We need a piece that closes two round openings in a drone's plastic shell with sunk, watertight wells. Take the ground under the aircraft's centre axis as datum, x to the right and y forward.

The shell is 1.3 mm thick. Its outside is an ellipsoid centred 386 mm up, with half-axes of 148 in x, 221 in y and 137.9 mm in height. The openings are cut vertically: 32.8 mm across at (-72, 131) and 18.8 mm at (-97, 97). The wells must leave 30 and 16 mm clear, with floors at heights of 448 and 452 mm, and finish flush with the outer skin. Nothing stands in these two wells, so the only loads are handling and rain. The piece goes in from inside the shell. Outdoors, -10 to 40 °C. One per aircraft, 100 a year.

The piece has to follow a doubly curved skin and carry two cups about 26 and 19 mm deep. At 100 a year a mould for that is hard to justify, so it is sintered in PA12.

Both cups share one flange, which sets their spacing and makes one bonding job. The flange is curved like the shell's inside, with 0.1 mm left for glue, and reaches 7 mm beyond each cup's wall. That gives a continuous bonded lap round both openings, which is also the seal. A bridge 21 mm wide joins the two rings.

Walls, floors and flange are all about 1.2 mm, enough for a piece that carries nothing. The cups pass through the shell with 0.2 mm of play all round and are cut off along the outer skin, so no rim stands up. A 2 mm radius at each floor leaves no sharp corner to hold dirt.

CAD program (CadQuery, mm):

```python
"""Mirrored well insert."""

from math import atan2, cos, degrees, hypot, radians, sin, tan
import cadquery as cq

GLUE = 0.1
ARM_STEP = 60
ARM_Z = 387
SOCKET_DOWN = 24
DECK_TOP = ARM_Z - SOCKET_DOWN
BODY_A, BODY_B, COVER_TOP, BAND_Z, BAND_DRAFT = 148, 221, 526, 386, 3
SKIN = 1.3
GASKET_T = 0.8
COVER_RISE = SKIN + GASKET_T  # the cover laps over the shell
BODY_TOP = COVER_TOP - COVER_RISE
LEDGE_Z = 412.3
WELLS = [(72, 131, 30, 448), (97, 97, 16, 452)]  # x, y, diameter and floor; mirrored to -x below
WELL_CORNER = 2
WELL_WALL = 1.2
WELL_FLANGE = 7


def dome(inset):
    """The plain dome and its band, so far inside the outer skin."""
    a, b, c = BODY_A - inset, BODY_B - inset, BODY_TOP - BAND_Z - inset
    lean = radians(BAND_DRAFT)
    start = atan2(c * sin(lean), a * cos(lean))  # where the band runs into the ellipse
    x, z, low = a * cos(start), BAND_Z + c * sin(start), DECK_TOP - 20
    body = (
        cq.Workplane("XZ")
        .moveTo(x, z)
        .ellipseArc(a, c, degrees(start), 90)
        .lineTo(0, low)
        .lineTo(x + (z - low) * tan(lean), low)
        .close()
        .revolve(360, (0, 0, 0), (0, 1, 0))
        .rotate((0, 0, 0), (0, 0, 1), ARM_STEP)
    )
    stretch = cq.Matrix([[1, 0, 0, 0], [0, b / a, 0, 0], [0, 0, 1, 0]])
    return cq.Workplane(obj=body.solids().val().transformGeometry(stretch))


side = -1
floors = (WELL_WALL, WELL_WALL)

# The wells are too deep to draw from sheet, and are set in
wells = [(side * x, y, d, floor) for x, y, d, floor in WELLS]
(x0, y0), (x1, y1) = wells[0][:2], wells[1][:2]
pair = (
    cq.Workplane("XY", origin=(0, 0, LEDGE_Z))
    .pushPoints([((x0 + x1) / 2, (y0 + y1) / 2)])
    .slot2D(
        hypot(x1 - x0, y1 - y0) + 3 * WELL_FLANGE,
        3 * WELL_FLANGE,
        degrees(atan2(y1 - y0, x1 - x0)),
    )
    .extrude(100)
)
for x, y, d, _ in wells:
    flange = cq.Workplane("XY", origin=(x, y, LEDGE_Z)).circle(d / 2 + WELL_WALL + WELL_FLANGE).extrude(100)
    pair = pair.union(flange)
pair = pair.intersect(dome(SKIN + GLUE)).cut(dome(SKIN + GLUE + WELL_WALL))

for (x, y, d, floor), thick in zip(wells, floors):
    cup = (
        cq.Workplane("XY", origin=(x, y, floor - thick))
        .circle(d / 2 + WELL_WALL)
        .extrude(50)
        .intersect(dome(0))
    )
    hollow = (
        cq.Workplane("XY", origin=(x, y, floor))
        .circle(d / 2)
        .extrude(60)
        .faces("<Z")
        .edges()
        .fillet(WELL_CORNER)
    )
    pair = pair.union(cup).cut(hollow)

result = pair
```
